Two equal gears link a small gearmotor to the cam of a microscope's zoom, one on each shaft.
- Shaft centres 21 mm apart; ratio 1:1.
- Both shafts are 3 mm in diameter with a flat; the gear must be removable and must not slip.
- Axial room 8 mm.
- Torque 0.22 N m running, and up to 0.3 N m when the cam meets its end stop.
- On the cam's shaft the gear also carries the stop: a 2 mm pin, 7.5 mm from the axis, 60° anticlockwise from the middle of the flat, seen from the cam, toward which the hub points.
- Little backlash, since the motor's encoder reports the zoom's position.
- Dry, closed space beside lenses.
- 400 gears a year, all alike.

Equal gears at 21 mm centres need a 21 mm pitch circle. Module 0.5 with 42 teeth gives it, with teeth fine enough to run smoothly. At 0.3 N m the tooth force is 0.3 / 0.0105 = 29 N. On a 3 mm face that is about 50 MPa at the root, which brass carries.

Brass turns, reams and hobs cleanly, and runs against its twin at this slow speed. The blank is turned with its 3 mm bore, then hobbed, so the teeth run true to the shaft. Their thickness is reduced by only 0.05 mm for backlash.

A hub 9 mm across brings the length to 7.9 mm and holds an M2.5 set screw, 5.5 mm up, that bears on the shaft's flat. The 2 mm stop-pin hole goes through the web, clear of both hub and teeth. Every gear has it, so either one fits either shaft.

The model, in build123d:

```python
"""Zoom gear."""

import math
from build123d import *

def ring(radius, count, first=0, centre=(0, 0)):
    """Evenly spaced points on a circle."""
    return [(centre[0] + radius * math.cos(a), centre[1] + radius * math.sin(a)) for a in (math.radians(first + 360 * k / count) for k in range(count))]


MOTOR_SHAFT = 3
ZOOM_TEETH = 42
ZOOM_MODULE = 0.5
ZOOM_STOP = 7.5
CAM_FLAT = 120
CUT = Mode.SUBTRACT
UP = (0, 0, 1)
PX = (1, 0, 0)
PY = (0, 1, 0)
ALONG = {"x": PX, "y": PY, "z": UP}


def point(axis, spot, at):
    return {"x": (at, *spot), "y": (spot[0], at, spot[1]), "z": (*spot, at)}[axis]


def rounds(d, axis, spots, start, end, mode=Mode.ADD):
    with Locations(*[Plane(point(axis, s, (start + end) / 2), z_dir=ALONG[axis]) for s in spots]):
        Cylinder(d / 2, abs(end - start), mode=mode)


def holes(d, axis, spots, start, end):
    rounds(d, axis, spots, start, end, CUT)


def radial_hole(d, z, turn, start, end, centre=(0, 0)):
    """A hole that points away from an upright axis."""
    with Locations(Pos(*centre, z) * Rot(0, 0, turn) * Pos((start + end) / 2, 0, 0) * Rot(0, 90, 0)):
        Cylinder(d / 2, end - start, mode=CUT)


def gear_outline(module, teeth, backlash, shift=0, rim=math.inf):
    """Involute teeth of 20 degrees, the first on +x; shift moves their profile outward, up to the rim's radius."""
    pitch_r = module * teeth / 2
    base_r, tip_r, root_r = pitch_r * math.cos(math.radians(20)), min(pitch_r + module + shift, rim), pitch_r - 1.25 * module + shift
    involute = lambda r: math.tan(a := math.acos(min(base_r / r, 1))) - a
    half = lambda r: (math.pi * module / 2 + 2 * shift * math.tan(math.radians(20)) - backlash) / (2 * pitch_r) + involute(pitch_r) - involute(r)
    polar = lambda r, a: (r * math.cos(a), r * math.sin(a))
    radii, edges = (root_r, pitch_r + shift / 2, tip_r), []
    for k in range(teeth):
        mid, step = 2 * math.pi * k / teeth, 2 * math.pi / teeth
        rise, fall = [polar(r, mid - half(r)) for r in radii], [polar(r, mid + half(r)) for r in radii[::-1]]
        edges += [Edge.make_three_point_arc(*rise), Edge.make_line(rise[-1], fall[0]), Edge.make_three_point_arc(*fall), Edge.make_line(fall[-1], polar(root_r, mid + step - half(root_r)))]
    return Face(Wire(edges))


GEAR_BLANK = [(MOTOR_SHAFT, 0), (ZOOM_MODULE * (ZOOM_TEETH + 2), 0), (ZOOM_MODULE * (ZOOM_TEETH + 2), 3), (9, 3), (9, 7.9), (MOTOR_SHAFT, 7.9)]
GEAR_SET_Z = 5.5

with BuildPart() as gear:
    extrude(gear_outline(ZOOM_MODULE, ZOOM_TEETH, 0.05), 3)
    rounds(9, "z", [(0, 0)], 3, GEAR_BLANK[-1][1])
    holes(MOTOR_SHAFT, "z", [(0, 0)], 0, 8)
    holes(2, "z", ring(ZOOM_STOP, 1, 180 - CAM_FLAT), 0, 3)
    radial_hole(2.5, GEAR_SET_Z, 0, 0, 5)

result = gear.part
```
